Top half of a toy's battery box. Datum: box centre; x toward the switch, y along the cells, z up from the joint.

- AA cells at x = −19.1, −4.5, 10.1, z = 7.7. Plus faces +y, −y, +y; nub 5.1 mm wide. A reversed cell must not connect.
- 0.2 mm contacts against y = ±30.4: x = −11.8 and 17.4 at +y, 2.8 and −19.1 at −y.
- Lower half: 2 × 8 screws from below at (2.8, 28.6) and (−11.8, −28.6).
- Cradle keys, 1.2 and 1.8 mm thick, in the joint.
- Sliding cover: x −28 to 18.6, y ±25.4 (±30.3 beyond x = −21). Two front tabs, 5 mm wide at y = ±12, reach under the roof to x = 20.4; one at each ear, y = ±27.7 to ±30, reaches to x = −19.2.
- Board: x = 20.4 to 21.4, y ±24.5, with tongues to y ±26.8 up to z = 6.
- Switch side: 15.8 mm square connector at y = −16; 20.4 mm slider at y = 5.5, moving ±2.2; lamp at y = −5.5, z = 6.3.
- 4.9 mm pin holes at both ends: upright at x = 0, ±8, y = ±40; level at x = ±16, z = 8.
- Plugging in pushes with 25 N.

Nearly everything enters at the joint, so I let the joint do the work. Connector window, slider window and key slots open at z = 0, as does the pocket of the contact at x = −19.1. The other three contacts' slots open downward at z = 11.7. The main core forms them all without slides. The shell is moulded in ABS with 1.4 mm walls and 0.6° of draft. Side cores are left for the lugs' level holes, the lamp hole and the switch marks.

A wall from x = 17.6 to 19.3 parts cells from electronics and carries the cover's edge, with a 5.4 mm gap at y = ±12 for each front tab. Ribs between it and the board take the 25 N of the plug.

Ribs 4 to 5.2 mm from a cell's axis stand at each plus end, one at the outermost cell and two at the others. The nub, 2.55 mm in radius, passes beside them; a flat end stops short of the contact.

Two tapered bosses take the screws, and a 1.2 mm spigot under each centres the halves. At both ends a lug carries the pin holes, pocketed 2.9 mm deep round its sleeves and joined to the box by a small truss.

CAD program (build123d, mm):

```python
"""Upper box shell."""

import math
from build123d import *

PITCH = 8
BEAM_W = 7.8
BEAM_H = 7.4
PIN_HOLE, RECESS, RECESS_FLOOR, RECESS_DEEP = 4.9, 6.2, 5.9, 0.8
POCKET_W, POCKET_DEEP, SLEEVE_D = 5.2, 2.9, 7.5
DRAFT, LONG_DRAFT = 1, 0.6
SEAM, SEAT = 0.1, 0.05  # play a side between mouldings, and in a seat that centres
LIP_ROOM = 5.5
HUMP_D = 6.8
PLAY = 0.2
BOX_X, BOX_Y, BOX_Z, BOX_R, WALL = 28, 31.9, 16, 8, 1.4
LUG_END, LUG_HOLES, LUG_Z, LUG_X = 43.9, 5 * PITCH, PITCH, 2 * PITCH
TRUSS_FROM, TRUSS_TO, TRUSS_RIB = 32.4, 36.2, 0.9
COVER_Y = 25.4
COVER_END = 18.6
COVER_R = 4
EAR_END = -21
EAR_Y = 30.3
COVER_T = 1.05
ENGRAVED = 0.15
TAB_Y = 12
TAB_W = 5
CATCH_W = 8
CATCH_H = 0.4
CATCH_LIP = 0.5
CELL_L = 50.3
CELL_MID = -4.5
CELL_STEP = 14.6
CELL_Z = 7.7
CELLS_X = [CELL_MID + k * CELL_STEP for k in (-1, 0, 1)]
CRADLE_X = 21.9
CRADLE_Y = 24
KEY_Y = 4
KEY_W = 4
KEY_T = 1.2
KEY_L = 0.8
SPINE_KEY = 26.35
WALL_KEY = 31.1
PROP_Y = (29, 30.1)
BARRIER_T = 1.8
BARRIER_W = 7
BARRIER_Y = 27.1
GUARD_X, GUARD_Y = (4, 5.2), (CELL_L / 2 - 1.05, 29.2)  # ribs beside each plus leaf let the nub through, and hold a reversed cell 0.3 off the free leaf
PARTITION, BACKING_Y = (17.6, 19.3), (-21.5, -8.5, -1.5, 15.6)
LEAF_T = 0.2
LEAF_W = 5
LAND_W = 3.6
TANG_W = 5.6
TANG_FROM = 3.4
TANG_TO = 6.7
TANG_SLOT = 0.5
TANG_BARB = 0.25
LEAF_BACK = 30.4
BRIDGES = [(CELL_MID - CELL_STEP / 2, 1), (CELL_MID + CELL_STEP / 2, -1)]  # x, and which end
TERMINAL_X = CELL_MID + 1.5 * CELL_STEP
SCREWS = [(CELL_MID + CELL_STEP / 2, 28.6), (CELL_MID - CELL_STEP / 2, -28.6)]
SCREW_BOSS = 6.2
SCREW_PILOT = 1.6
SPIGOT_D = 3.6
SPIGOT_H = 1.2
BOARD_X = 20.4
BOARD_T = 1
BOARD_Y = 24.5
TONGUE_Y = 26.8
TONGUE_Z = 6
HOLDER_T = 1.2
THROW = 2
SLIDER_Y = 5.5
SLIDER_L = 20.4
SLIDER_BACK = 25.3
SLIDER_TRAVEL = THROW + PLAY
SLIDER_NECK, SLIDER_BED = 9.2, BOX_X - WALL  # the plate slides on a bed in the wall, and laps the neck's slot by 1 at either end of its travel
LAMP, LAMP_HOLE = (-5.5, 6.3), 1.6
PAD_Y = -2 * PITCH
PAD_W = 15.8
PAD_BACK = 26.4
BOTTOM = (Align.CENTER, Align.CENTER, Align.MIN)
TOP = (Align.CENTER, Align.CENTER, Align.MAX)


def tan(degrees):
    return math.tan(math.radians(degrees))


def block(x, y, z, mode=Mode.ADD):
    """A box between two x, two y and two z."""
    with Locations((sum(x) / 2, sum(y) / 2, sum(z) / 2)):
        Box(abs(x[1] - x[0]), abs(y[1] - y[0]), abs(z[1] - z[0]), mode=mode)


def outline(points, plane=Plane.XY):
    """A face through corner points, which looks along the plane's normal."""
    turn = sum(a[0] * b[1] - a[1] * b[0] for a, b in zip(points, points[1:] + points[:1]))
    with BuildSketch(plane) as face:
        Polygon(*(points if turn > 0 else points[::-1]), align=None)
    return face.sketch


def recess():
    """The recess at a pin hole's mouth, which takes a pin's collar or lips."""
    with Locations((0, 0, -RECESS_DEEP)):
        Cone(RECESS_FLOOR / 2, RECESS_FLOOR / 2 + 0.75 * (RECESS - RECESS_FLOOR), 1.5 * RECESS_DEEP, align=BOTTOM, mode=Mode.SUBTRACT)


def pin_holes(places, length, both=True):
    """Pin holes along the z of each place and centred on it, with a recess at the upper or at both mouths."""
    with Locations(*places):
        Cylinder(PIN_HOLE / 2, length + 1, mode=Mode.SUBTRACT)
        with Locations(*[Rot(turn, 0, 0) * Pos(0, 0, length / 2) for turn in ((0, 180) if both else (0,))]):
            recess()


def waists(rows, z, deep=POCKET_DEEP):
    """Sinks a waisted pocket between neighbouring holes of each row, down from z."""
    rows = [[(x, -y) for x, y in row] for row in rows]
    with BuildSketch(Plane((0, 0, z), x_dir=(1, 0, 0), z_dir=(0, 0, -1))) as pockets:
        for row in rows:
            for a, b in zip(row, row[1:]):
                with Locations(((a[0] + b[0]) / 2, (a[1] + b[1]) / 2)):
                    Rectangle(PITCH / 2, POCKET_W, rotation=0 if a[1] == b[1] else 90)
        with Locations(*{spot for row in rows for spot in row}):
            Circle(SLEEVE_D / 2, mode=Mode.SUBTRACT)
    extrude(pockets.sketch, deep, taper=DRAFT, mode=Mode.SUBTRACT)


def box_body(wall=0, below=0):
    """The upper half of the box without its lugs, less a wall all round."""
    x, y, r = BOX_X - wall, BOX_Y - wall, BOX_R - wall
    lean = (LUG_Z + below) * tan(LONG_DRAFT) * (-1 if wall else 1)  # the skin is widest level with the lugs, the room at the seam
    with BuildPart() as body:
        with BuildSketch(Plane.XZ):
            with BuildLine():
                Polyline((-x, LUG_Z), (lean - x, -below), (x - lean, -below), (x, LUG_Z))
                RadiusArc((x, LUG_Z), (x - r, BOX_Z - wall), -r)
                Line((x - r, BOX_Z - wall), (r - x, BOX_Z - wall))
                RadiusArc((r - x, BOX_Z - wall), (-x, LUG_Z), -r)
            make_face()
        extrude(amount=LUG_END, both=True)
        side = [(y - lean, -below), (y, LUG_Z), (y - (BOX_Z + 1 - LUG_Z) * tan(LONG_DRAFT), BOX_Z + 1)]
        side = side[::2] if wall else side
        extrude(outline(side + [(-a, b) for a, b in side[::-1]], Plane.YZ), LUG_END, both=True, mode=Mode.INTERSECT)
    return body.part


def cover_plan(gap=0):
    """The cover from above: a panel with round corners, and an ear at each end of its skirt."""
    edge, y, ear, ear_y, out = COVER_END - gap, COVER_Y - gap, EAR_END - gap, EAR_Y - gap, -BOX_X - PITCH
    half = [(out, ear_y), (ear, ear_y), (ear, y), (edge, y)]
    with BuildSketch(Plane.XY.offset(LUG_Z + gap / 2)) as plan:
        Polygon(*[(a, -b) for a, b in half], *half[::-1], align=None)
        fillet([v for v in plan.vertices() if abs(abs(v.Y) - y) < 0.01], COVER_R)
    return plan.sketch


def hanging(x, y, mode=Mode.ADD, z=(BOX_Z, 0)):
    """A drafted block that narrows downward, as a rib from a box shell's roof to its seam; x and y are its size at the top."""
    with BuildSketch(Plane((sum(x) / 2, sum(y) / 2, z[0]), z_dir=(0, 0, -1), x_dir=(1, 0, 0))) as root:
        Rectangle(abs(x[1] - x[0]), abs(y[1] - y[0]))
    extrude(root.sketch, z[0] - z[1], taper=LONG_DRAFT, mode=mode)


def contact_place(x, end, z, turn=0):
    """Where a cell contact lies on an end wall: its leaves along x, its tang along y, its z toward the cells."""
    return Plane((x, end * LEAF_BACK, z), x_dir=(end, 0, 0), z_dir=(0, -end, 0)).location * Rot(0, 0, turn)


def partition_spans():
    """The three lengths of the wall between cells and board; the cover's tabs pass between them."""
    near, far, end = TAB_Y - TAB_W / 2 - PLAY, TAB_Y + TAB_W / 2 + PLAY, BOARD_Y + HOLDER_T + PLAY
    return [(-near, near), (far, end), (-end, -far)]


def box_room():
    """The room in a box shell, less the partition, board holders, contact slots and screw bosses."""
    hollow, roof = box_body(WALL, 1), BOX_Z - CELL_Z
    with BuildPart() as slot:
        block((-TANG_W / 2 - 1.1, TANG_W / 2 + 1.1), (TANG_TO - 2.7, roof), (-1, 1.5))
        block((-TANG_W / 2 - SEAT, TANG_W / 2 + SEAT), (0, TANG_TO), (0, TANG_SLOT), Mode.SUBTRACT)
        for way in (1, -1):  # ribs that hold the tang against the wall
            block((way * LAND_W / 2, way * (LAND_W / 2 + 0.5)), (TANG_TO - 2.7, TANG_TO), (LEAF_T - 0.02, TANG_SLOT))
        block((-LAND_W / 2, LAND_W / 2), (0, TANG_TO), (0, 2), Mode.SUBTRACT)
    with BuildPart() as room:
        add(hollow)
        for y in partition_spans():
            hanging(PARTITION, y, Mode.SUBTRACT)
        for y in BACKING_Y:  # ribs behind the board take the push of plug and slider
            hanging((PARTITION[0] + 0.5, BOARD_X), (y - WALL / 2, y + WALL / 2), Mode.SUBTRACT)
        for way in (1, -1):
            hanging((PARTITION[0] + 0.5, BOX_X), (way * (BOARD_Y + SEAM), way * (BOARD_Y + HOLDER_T + 0.3)), Mode.SUBTRACT)
            block((BOARD_X - SEAM, BOARD_X + BOARD_T + SEAM), (way * (BOARD_Y - 1), way * (TONGUE_Y + 1)), (0, TONGUE_Z + SEAM))
        block((BOARD_X + BOARD_T + 1.2, BOX_X - WALL - 0.1), (BOARD_Y - 1, TONGUE_Y + 1), (0, 3))  # way for the supply wires
        for way in (1, -1):  # the slider's bed shuts both ends of its window
            hanging((SLIDER_BACK - SEAM, BOX_X), [SLIDER_Y + way * (length / 2 + SLIDER_TRAVEL) for length in (SLIDER_NECK, SLIDER_L + 2)], Mode.SUBTRACT)
        with Locations(*[contact_place(x, end, CELL_Z) for x, end in BRIDGES + [(TERMINAL_X, 1)]]):
            add(slot.part, mode=Mode.SUBTRACT)
        neck, head, end = (CELLS_X[0] - v for v in (LEAF_W / 2 + 0.1, TANG_FROM - SEAM, TANG_TO + SEAM))  # the pocket of the bridge between the two layers
        hanging((neck, -BOX_X), (-BOX_Y, 1.5 - LEAF_BACK), Mode.SUBTRACT, (TANG_W / 2 + 1.5, 0))
        block((head, end), (-LEAF_BACK, TANG_SLOT - LEAF_BACK), (0, TANG_W / 2 + TANG_BARB + SEAM))
        block((neck, end), (-LEAF_BACK, 2 - LEAF_BACK), (0, LAND_W / 2 + SEAM))
        with Locations(*SCREWS):
            Cone(SCREW_BOSS / 2 - BOX_Z * tan(LONG_DRAFT), SCREW_BOSS / 2, BOX_Z, align=BOTTOM, mode=Mode.SUBTRACT)
    return room.part


def lug_bores(end):
    return [Plane((x, end * (LUG_END - BEAM_W / 2), LUG_Z), z_dir=(0, end, 0)).location for x in (LUG_X, -LUG_X)]


def lug():
    """A mounting lug on the +y end, about its own middle plane: two pin holes along the box, three across, a truss at its root."""
    top, lip = BEAM_H / 2, LUG_END - BEAM_W + RECESS_DEEP
    with BuildPart() as sleeve_pocket:
        block((LUG_X - 4.3, LUG_X - 1), (lip + 1, LUG_END - 1), (top - POCKET_DEEP, top))
        with Locations((LUG_X, LUG_HOLES, 0)):
            Cylinder(HUMP_D / 2, PITCH, rotation=(90, 0, 0), mode=Mode.SUBTRACT)
    with BuildPart() as trough:  # room for a pin's lips
        with BuildSketch(Plane.XZ.offset(-lip)):
            with Locations((LUG_X, 0)):
                Circle(LIP_ROOM / 2)
                Polygon((LIP_ROOM / 2, 0), (LIP_ROOM / 2 + 0.1, top), (-LIP_ROOM / 2 - 0.1, top), (-LIP_ROOM / 2, 0), align=None)
        extrude(amount=lip - TRUSS_FROM)
        extrude(outline([(lip, top), (TRUSS_FROM + 0.6, top), (TRUSS_FROM + 0.75, -top), (lip - 0.15, -top)], Plane.YZ), BOX_X, mode=Mode.INTERSECT)
    with BuildPart() as part:
        with BuildSketch(Plane.XZ.offset(-LUG_END)):
            SlotCenterToCenter(2 * LUG_X, BEAM_H)
        extrude(amount=LUG_END - BOX_Y + 0.5)
        extrude(outline([(LUG_END, 0), (LUG_END - 0.1, top + 1), (0, top + 1), (0, 0)], Plane.YZ), BOX_X, both=True, mode=Mode.INTERSECT)
        mirror(about=Plane.XY)
        half, face = PITCH / 2 - TRUSS_RIB, Plane.XY.offset(top)
        truss = [[(x - half, TRUSS_TO - 0.2), (x + half, TRUSS_TO - 0.2), (x, TRUSS_FROM + 0.5)] for x in (-PITCH, 0, PITCH)]
        truss += [[(x - half, TRUSS_FROM), (x + half, TRUSS_FROM), (x, TRUSS_TO - 0.7)] for x in (-PITCH / 2, PITCH / 2)]
        for corners in truss:
            extrude(-outline(corners, face).face(), BEAM_H - WALL, taper=DRAFT, mode=Mode.SUBTRACT)
        waists([[(x, LUG_HOLES) for x in (-PITCH, 0, PITCH)]], top)
        add([sleeve_pocket.part, sleeve_pocket.part.mirror(Plane.YZ)], mode=Mode.SUBTRACT)
        add([trough.part, trough.part.mirror(Plane.YZ)], mode=Mode.SUBTRACT)
        pin_holes([(x, LUG_HOLES) for x in (-PITCH, 0, PITCH)], BEAM_H)
        with Locations(*[(x, LUG_HOLES, RECESS_DEEP - top) for x in (-PITCH, 0, PITCH)]):  # toward the seam, the recesses run out to the lug's end
            Box(RECESS + 0.2, PITCH, 2 * RECESS_DEEP, align=(Align.CENTER, Align.MIN, Align.MAX), mode=Mode.SUBTRACT)
        pin_holes([Pos(0, 0, -LUG_Z) * place for place in lug_bores(1)], BEAM_W, both=False)
    return part.part


def side_window(y, width, height, floor):
    """A window in the switch side, open to the seam, from x = floor outward."""
    lean = height * tan(LONG_DRAFT)
    with BuildSketch() as window:
        with Locations((floor - lean, y)):
            Rectangle(PITCH, width + 2 * lean, align=(Align.MIN, Align.CENTER))
    extrude(window.sketch, height, taper=LONG_DRAFT, mode=Mode.SUBTRACT)


def over_pocket():
    """The shaft above the pocket of the bridge between the two layers, open under the cover's ear."""
    with BuildPart() as shaft:
        hanging((CELLS_X[0] - LEAF_W / 2 + 0.1, WALL - BOX_X - 0.25), (WALL - BOX_Y - 0.3, 1.7 - LEAF_BACK), z=(BOX_Z + 1, TANG_W / 2 + 1.4))
    return shaft.part


def cover_opening():
    with BuildPart() as opening:
        extrude(cover_plan(), BOX_Z)
        block((0, BOX_X), (-BOX_Y, BOX_Y), (0, BOX_Z - WALL), Mode.SUBTRACT)
        for y in partition_spans():
            block((PARTITION[0] + SEAM, BOX_X), (min(y) + SEAM, max(y) - SEAM), (0, BOX_Z - COVER_T - SEAM), Mode.SUBTRACT)  # the partition is the cover's ledge
        block((CATCH_LIP - BOX_X, WALL + 0.2 - BOX_X), (-CATCH_W / 2 - 0.2, CATCH_W / 2 + 0.2), (LUG_Z - CATCH_H - 0.1, LUG_Z))
    return opening.part


def plus_end(column, layer):
    """The cells lie plus to minus; the upper one next to the switch has its plus toward +y."""
    return layer * (-1) ** column


def cradle_keys(gap=0):
    """The keys by which the cradle hangs between the shells, in the box's x and y: two in each side, one at each end of each spine, and the barrier between the terminals."""
    keys = [((CELL_MID - CRADLE_X - KEY_L, CELL_MID + CRADLE_X + KEY_L), (y - KEY_W / 2, y + KEY_W / 2), KEY_T) for y in (KEY_Y, -KEY_Y)]
    for x, end in BRIDGES:
        keys += [((x - KEY_W / 2, x + KEY_W / 2), sorted((way * start, way * tip)), KEY_T) for way, start, tip in ((end, PROP_Y[0], WALL_KEY), (-end, CRADLE_Y, SPINE_KEY))]
    keys.append(((TERMINAL_X - BARRIER_W / 2, TERMINAL_X + BARRIER_W / 2), (BARRIER_Y, WALL_KEY), BARRIER_T))
    return [((x[0] - gap, x[1] + gap), (y[0] - gap, y[1] + gap), (-(thick + gap) / 2, (thick + gap) / 2)) for x, y, thick in keys]


def box_shell(layer):
    """What the two shells share, drawn as the upper one."""
    body, room, end, opening, shaft = box_body(), box_room(), lug(), cover_opening(), over_pocket()
    with BuildPart() as part:
        add(body)
        add([room, opening, shaft], mode=Mode.SUBTRACT)
        with Locations((0, 0, LUG_Z)):
            add(end)
            add(end, rotation=(0, 0, 180))
        side_window(PAD_Y, PAD_W + 2 * SEAM, PAD_W / 2 + SEAM, PAD_BACK - PLAY)
        side_window(SLIDER_Y, SLIDER_L + 2 * SLIDER_TRAVEL, BEAM_W / 2 + 0.1, SLIDER_BED)
        for key in cradle_keys(SEAM):
            block(*key, Mode.SUBTRACT)
        for column, x in enumerate(CELLS_X):
            for way in (1, -1) if column else (1,):  # no roof stands outside the first cell
                hanging([x + way * v for v in GUARD_X], [plus_end(column, layer) * v for v in GUARD_Y], z=(BOX_Z - WALL, CELL_Z + LEAF_W / 2 + PLAY))
    return part.part


def side_marks():
    """The lamp's hole and the switch's three marks: off in the middle, a direction to each side."""
    with BuildPart() as marks:
        with Locations(Plane.YZ.offset(BOX_X)):
            with Locations(LAMP):
                Cylinder(LAMP_HOLE / 2, 2 * (BOX_X - SLIDER_BACK + PLAY))
            with Locations(*[(SLIDER_Y + k * 6, LAMP[1]) for k in (-1, 0, 1)]):
                Box(0.6, 3, 2 * ENGRAVED)
    return marks.part


shell, marks = box_shell(1), side_marks()
with BuildPart() as part:
    add(shell)
    add(marks, mode=Mode.SUBTRACT)
    with Locations(*SCREWS):
        Cone(SPIGOT_D / 2 - 0.2, SPIGOT_D / 2 - SEAM, SPIGOT_H, align=TOP)
        with Locations((0, 0, -SPIGOT_H)):
            Cone(SCREW_PILOT / 2 + SEAM, SCREW_PILOT / 2 - 0.08, BOX_Z - 4, align=BOTTOM, mode=Mode.SUBTRACT)

result = part.part
```
